Two reduction steps in a small toy gearbox use one and the same double gear. Module 0.5, 20 degrees throughout; lengths run from the outer face of its input wheel.
- Turns freely on a fixed 2 mm steel pin, between stops 8.3 mm apart.
- First place: driven by an 11-tooth pinion (profile shift +0.3) at 12.75 centres, and drives the next double gear at 13.0.
- Second place: driven by the first double gear, and drives a 44-tooth wheel (shift −0.3) at 14.0 centres, which lies from 3.5 to 7.5.
- Neighbouring wheels overlap and must stay about 1 mm apart.
- Worst tooth force 11 N, at the 44-tooth wheel when the drive stalls. It reverses constantly, in grease.
- 120,000 a year.

The centres settle the teeth: 12.75 with 11 teeth gives a 40-tooth wheel, and 14.0 with 44 gives a 12-tooth pinion. A 40 and a 12 also make the 13.0 between the two places, so one mould serves both.

Twelve teeth would be undercut at the root. A profile shift of +0.3 prevents that, and −0.3 on the wheel keeps the centres.

The wheel is 2.5 wide. The pinion runs on for 5.5: 1 of gap, 4 of mesh and 0.5 over. Together they are 8.0, which leaves 0.3 of float. At stall a pinion tooth sees about 11 / (4 × 0.5 × 0.245) = 22 MPa, which acetal takes for the short time that a stall lasts. It also runs well on greased steel, in a 2.14 bore with a lead-in. Injection moulding forms both sets of teeth in one piece. A ring 1 deep in the wheel thins the web beside the pinion.

The part in build123d (millimetres):

```python
"""Compound gear."""

import math
from build123d import *

BOTH = (1, -1)
MODULE, SHIFT, BACKLASH = 0.5, 0.3, 0.08
WHEEL_TEETH = 40
PINION_TEETH = 12
WHEEL_W = 2.5
PINION_W = 5.5
GEAR_PIN = 2


def turned(*points):
    """The round about Z whose outline runs through the (radius, z) points."""
    with BuildPart() as round_:
        with BuildSketch(Plane.XZ):
            Polygon(*points, align=None)
        revolve(axis=Axis.Z)
    return round_.part


def involute(teeth, shift):
    """20 degree involute teeth, one of them on +X."""
    pitch_r, pressure = MODULE * teeth / 2, math.radians(20)
    base, tip, root = pitch_r * math.cos(pressure), pitch_r + MODULE * (1 + shift), pitch_r - MODULE * (1.25 - shift)
    inv = lambda a: math.tan(a) - a
    thick = MODULE * (math.pi / 2 + 2 * shift * math.tan(pressure)) - BACKLASH * (0.4 if shift > 0 else 0.6)
    half = lambda r: thick / (2 * pitch_r) + inv(pressure) - inv(math.acos(min(base / r, 1)))
    start, edges = max(base, root), []
    for k in range(teeth):
        point = lambda r, s, k=k: Vector(r, 0).rotate(Axis.Z, math.degrees(2 * math.pi * k / teeth + s * half(r)))
        edges += [Edge.make_three_point_arc(point(start, s), point(0.6 * start + 0.4 * tip, s), point(tip, s)) for s in BOTH]
        edges += [Edge.make_line(point(root, s), point(start, s)) for s in BOTH if start > root]
        edges += [Edge.make_line(point(tip, -1), point(tip, 1)), Edge.make_line(point(root, 1), point(root, -1, k + 1))]
    return Face(Wire.combine(edges)[0])


with BuildPart() as gear:
    extrude(involute(WHEEL_TEETH, -SHIFT), WHEEL_W, dir=(0, 0, 1))
    add(turned((4.6, WHEEL_W), (4.8, WHEEL_W - 1), (7.4, WHEEL_W - 1), (7.6, WHEEL_W)), mode=Mode.SUBTRACT)
    extrude(involute(PINION_TEETH, SHIFT), WHEEL_W + PINION_W, dir=(0, 0, 1))
    add(turned((0, 0), (GEAR_PIN / 2 + 0.35, 0), (GEAR_PIN / 2 + 0.07, 0.3), (GEAR_PIN / 2 + 0.07, WHEEL_W + PINION_W), (0, WHEEL_W + PINION_W)), mode=Mode.SUBTRACT)

result = gear.part
```
